- One half of a wing flap, 287 mm long. Its inner end is glued to a mirrored half, with the flap's horn between them.
- Datum: hinge line and inner end. The flap continues the wing's section (chord 229 mm, 9% thick, 1% camber) for the last 58 mm of chord.
- It turns on a 2 mm steel wire, 45 degrees down and 5 up. The wire is fixed in the flap.
- Two lugs, fixed in the wing, hold the wire 70 and 250 mm out. Each is 4 mm wide, with an eye of 2.3 mm radius and a neck that points forward.
- The horn is a 2 mm plate, half of it in each flap half. It enters from below and reaches 13 mm behind the hinge.
- Load: 0.75 N m at the horn from the whole flap, which is what stalls its servo. Temperature 0 to 40 °C, assembled at 20.
- Four a year.

The flap must be light and closed, yet solid where wire and horn hold it. Printed nylon allows a 0.8 mm shell with solid blocks inside.

There is a block of 12 mm at the horn and one of 12 mm round each lug. The last 14 mm before the trailing edge is solid too, as it is too thin to hollow. A round nose of about 5.7 mm radius keeps the gap to the wing even as the flap turns.

Each lug swings in a slot cut for 48 degrees down and 8 up. Nylon grows about 0.11 mm per metre and kelvin, which makes 0.55 mm at the far lug in 20 K. The slot leaves 0.8 mm on each side there, and 0.6 at the near one.

The wire's bore is 2.3 mm, for glue. Over this length a wire would catch on the inner walls, so each has a funnel. A 4.1 mm bore, 22 mm behind the hinge, takes a dowel that lines up the halves, and lets the powder out.

The model, in build123d:

```python
"""Flap half A. A flap is longer than the powder bed, so two halves are bonded at its horn"""

import math
from bisect import bisect
from build123d import *

GLUE = 0.15  # bond line
WING_LE = 392
WING_TE = 621
WING_THICK = 0.09
WING_CAMBER = 0.01
TE_T = 1
PANEL_Y = 650
TIP_Y = 979
PLAN = [(PANEL_Y, WING_LE), (730, 402), (815, 416), (899, 435), (950, 452), (TIP_Y, 463)]  # y, leading edge
SHELL = 0.8
FLAP_X = 563
AILERON_X = 581
FLAP_L = 574
FLAP_HINGES = (-250, -70, 70, 250)
WIRE_D = 2
LUG_R = 2.3
LUG_W = 4
LUG_PLAY, LUG_GROWTH = 0.5, 0.0012  # beside each lug, and more for each millimetre from the horn, as nylon grows with heat
FLAP_DOWEL_X = 22
ARM_T = 2
Y = Vector(0, 1, 0)
CUT = Mode.SUBTRACT


def between(rows, at):
    """The row at that place, on smooth curves that pass through the given rows and never overshoot them."""
    k = min(max(bisect([row[0] for row in rows], at) - 1, 0), len(rows) - 2)

    def slope(i, j):
        p, q = ((rows[n + 1][j] - rows[n][j]) / (rows[n + 1][0] - rows[n][0]) for n in (max(i - 1, 0), min(i, len(rows) - 2)))
        return 2 * p * q / (p + q) if p * q > 0 else 0

    h = rows[k + 1][0] - rows[k][0]
    t = (at - rows[k][0]) / h
    return [(1 - t) ** 2 * ((1 + 2 * t) * rows[k][j] + t * h * slope(k, j)) + t * t * ((3 - 2 * t) * rows[k + 1][j] + (t - 1) * h * slope(k + 1, j)) for j in range(1, len(rows[0]))]


def steps(first, last, count, power=1):
    return [first + (last - first) * (k / count) ** power for k in range(count + 1)]


def closed(*edges):
    """The face inside these edges, with straight lines across the gaps between them."""
    gaps = [(a @ 1, b @ 0) for a, b in zip(edges, edges[1:] + edges[:1])]
    return Face(Wire([e for edge, (p, q) in zip(edges, gaps) for e in ([edge, Edge.make_line(p, q)] if (p - q).length > 1e-6 else [edge])]))


def boss(at, way, d, length, mode=Mode.ADD):
    """A cylinder from that point along that way, in the part being built."""
    with Locations(Plane(at, z_dir=way).location):
        Cylinder(d / 2, length, align=(Align.CENTER, Align.CENTER, Align.MIN), mode=mode)


def bore(at, way, d, depth):
    boss(at, way, d, depth, CUT)


def lead_in(at, way, d, size=0.4):
    """The chamfer at the mouth of a bore."""
    with Locations(Plane(at, z_dir=way).location):
        Cone(d / 2 + size, d / 2 - size, 2 * size, align=(Align.CENTER, Align.CENTER, Align.MIN), mode=CUT)


def side_view(y):
    """The plane at that y in which a sketch has the aircraft's x and z; it extrudes to port."""
    return Plane.XZ.offset(-y)


def thickness(u, chord, half):
    """Half the thickness of a four-digit aerofoil at that share of its chord, with a blunt trailing edge."""
    return 10 * half * (0.2969 * math.sqrt(u) - 0.126 * u - 0.3516 * u ** 2 + 0.2843 * u ** 3 - 0.1036 * u ** 4) + TE_T / 2 * u ** 2


def wing_sizes(y):
    le = between(PLAN, y)[0] if y > PANEL_Y else WING_LE
    return le, WING_TE, WING_THICK * (WING_TE - le) / 2, WING_CAMBER


def wing_height(x, y, side, inset=0):
    """z of the upper (1) or lower (-1) surface, or of the mean line (0), above the chord."""
    le, te, half, camber = wing_sizes(y)
    u = (x - le) / (te - le)
    return 4 * camber * u * (1 - u) * (te - le) + side * (thickness(u, te - le, half) - inset)


FLAP_Z, AILERON_Z = (round(wing_height(x, 0, 0), 1) for x in (FLAP_X, AILERON_X))


def surface_section(plane, x, z, wall=0):
    """The wing's section behind a hinge line, with a round nose; with wall, the room inside it."""
    end = WING_TE - (14 if wall else 0)
    upper, lower = ([Vector(at - x, wing_height(at, 0, side, wall) - z) for at in steps(x, end, 2)] for side in (1, -1))
    nose = [lower[0], Vector((lower[0].Y - upper[0].Y) / 2, 0), upper[0]]
    return closed(*(Edge.make_three_point_arc(*(plane.from_local_coords(p) for p in arc)) for arc in (upper, lower[::-1], nose)))


def lug_room(plane, up, down):
    """The room in which a hinge lug swings."""
    r = LUG_R + 0.4
    def turn(x, y, angle):
        return plane.from_local_coords(Vector(x, y).rotate(Axis.Z, angle))
    return closed(Edge.make_three_point_arc(turn(-1.9, 1.9, -up), turn(r, 0, 0), turn(-1.9, -1.9, down)), Edge.make_three_point_arc(turn(-9, -1.9, down), turn(-9.2, 0, 0), turn(-9, 1.9, -up)))


def horn_tang(plane, play=0):
    return closed(*(Edge.make_line(plane.from_local_coords(a), plane.from_local_coords(b)) for a, b in (((-9, -9), (13 + play, -9)), ((13 + play, 1 + play), (0, 2.4 + play)), ((-3, 2.4 + play), (-9, 2.4 + play)))))


def control_surface(x, z, span, hinges, up, down):
    walls = [span[0] + 2, *(y + way * (LUG_W / 2 + 4) for y in sorted((0, *hinges)) if span[0] < y < span[1] for way in (-1, 1)), span[1] - 2]
    if span[0] == 0:
        walls[0] = 12
    with BuildPart() as surface:
        extrude(surface_section(side_view(span[0]), x, z), span[1] - span[0], dir=Y)
        for a, b in zip(walls[::2], walls[1::2]):
            extrude(surface_section(side_view(a), x, z, SHELL), b - a, dir=Y, mode=CUT)
        for y in hinges:
            extrude(lug_room(side_view(y), up, down), LUG_W / 2 + LUG_PLAY + round(LUG_GROWTH * abs(y), 1), both=True, mode=CUT)
        extrude(horn_tang(Plane.XZ, 0.1), ARM_T / 2 + 0.1, both=True, mode=CUT)
        bore((0, span[0], 0), Y, WIRE_D + 2 * GLUE, span[1] - span[0])
        for y in (span[1], *walls[::2]):  # a funnel in each wall catches the wire
            lead_in((0, y, 0), -Y, WIRE_D + 2 * GLUE, 0.6)
        for y in walls[1::2]:
            lead_in((0, y, 0), Y, WIRE_D + 2 * GLUE, 0.6)
    return surface.part


FLAP_DOWEL_Z = round(wing_height(FLAP_X + FLAP_DOWEL_X, 0, 0) - FLAP_Z, 1)

with BuildPart() as half:
    add(control_surface(FLAP_X, FLAP_Z, (0, FLAP_L / 2), FLAP_HINGES[2:], 8, 48))
    bore((FLAP_DOWEL_X, 0, FLAP_DOWEL_Z), Y, 4.1, FLAP_L / 2)  # takes the dowel, and lets the powder out
    lead_in((FLAP_DOWEL_X, 0, FLAP_DOWEL_Z), Y, 4.1, 0.3)

result = half.part
```
